- Closes the front of a turbocharger's bearing housing: oil behind it, up to 2 bar of air before it.
- Measure from its rear face, forward.
- Housing bore: 52 mm. A bevelled circlip holds the plate's front rim at 7.5 mm.
- Behind: a 1 mm sheet deflector, 51.4 mm across, pushing forward with 900 N. Two pin ends stand 0.5 mm out of it, within 40 mm diameter.
- In the middle spins a 15.5 mm collar with a 22 mm oil slinger from 1.5 to 3.5 mm. Its split ring, 1.6 mm wide, springs out into a 16 mm bore, centred at 7.5 mm.
- The compressor wheel's back comes as near as 10.5 mm.
- Must come out for overhaul. 400 a year.

The thrust should pass straight through the rim, so the plate is solid there and hollowed inside. The hollow, 42 mm across and 4.5 mm deep, houses the slinger and the pin ends and leaves a 3 mm floor.

The split ring sits at 7.5 mm, exactly at the rim's front. A 26 mm boss, 2 mm high, therefore carries the 16 mm bore on to 9.5 mm, still 1 mm short of the wheel. At its rear the bore opens in a slim cone, which closes the ring as the plate is pushed over it.

Outside, the plate is 51.94 mm, a sliding fit that can be drawn out again. A groove 2.8 mm wide and 1.6 mm deep squeezes a 2 mm O-ring by 20%. C45 is strong enough unhardened. Rim, groove and ring bore are turned in one chucking, because the ring must seal concentric with the housing; the front is faced afterwards.

The part in OpenSCAD (millimetres):

```openscad
// Seal plate.

$fn = 96;

PLATE_PLAY = 0.06;
PLATE_R = 26;
PLATE_T = 7.5;
BORE_D = 16;
CORD_SLOT = 2.8;
CORD_DEPTH = 1.6;
PLATE_BOSS_R = 13;
PLATE_BOSS_H = 2;
PLATE_HOLLOW_R = 21;
PLATE_HOLLOW_H = 4.5;

SEAL_PLATE_OUTSIDE = [
    [PLATE_BOSS_R, PLATE_T + PLATE_BOSS_H],
    [PLATE_BOSS_R, PLATE_T],
    [PLATE_R - PLATE_PLAY / 2, PLATE_T],
    [PLATE_R - PLATE_PLAY / 2, 0.5],
    [PLATE_R - 0.5, 0]
];
SEAL_PLATE_INSIDE = [
    [PLATE_HOLLOW_R, 0],
    [PLATE_HOLLOW_R, PLATE_HOLLOW_H],
    [BORE_D / 2 + 0.6, PLATE_HOLLOW_H],
    [BORE_D / 2, PLATE_HOLLOW_H + 1.2],
    [BORE_D / 2, PLATE_T + PLATE_BOSS_H]
];

module ring(inner, outer, z, height) {
    translate([0, 0, z])
        linear_extrude(height)
            difference() {
                circle(r = outer);
                circle(r = inner);
            }
}

module plate() {
    difference() {
        rotate_extrude()
            polygon(concat(SEAL_PLATE_OUTSIDE, SEAL_PLATE_INSIDE));
        ring(PLATE_R - CORD_DEPTH, PLATE_R, (PLATE_T - CORD_SLOT) / 2, CORD_SLOT);
    }
}

plate();
```
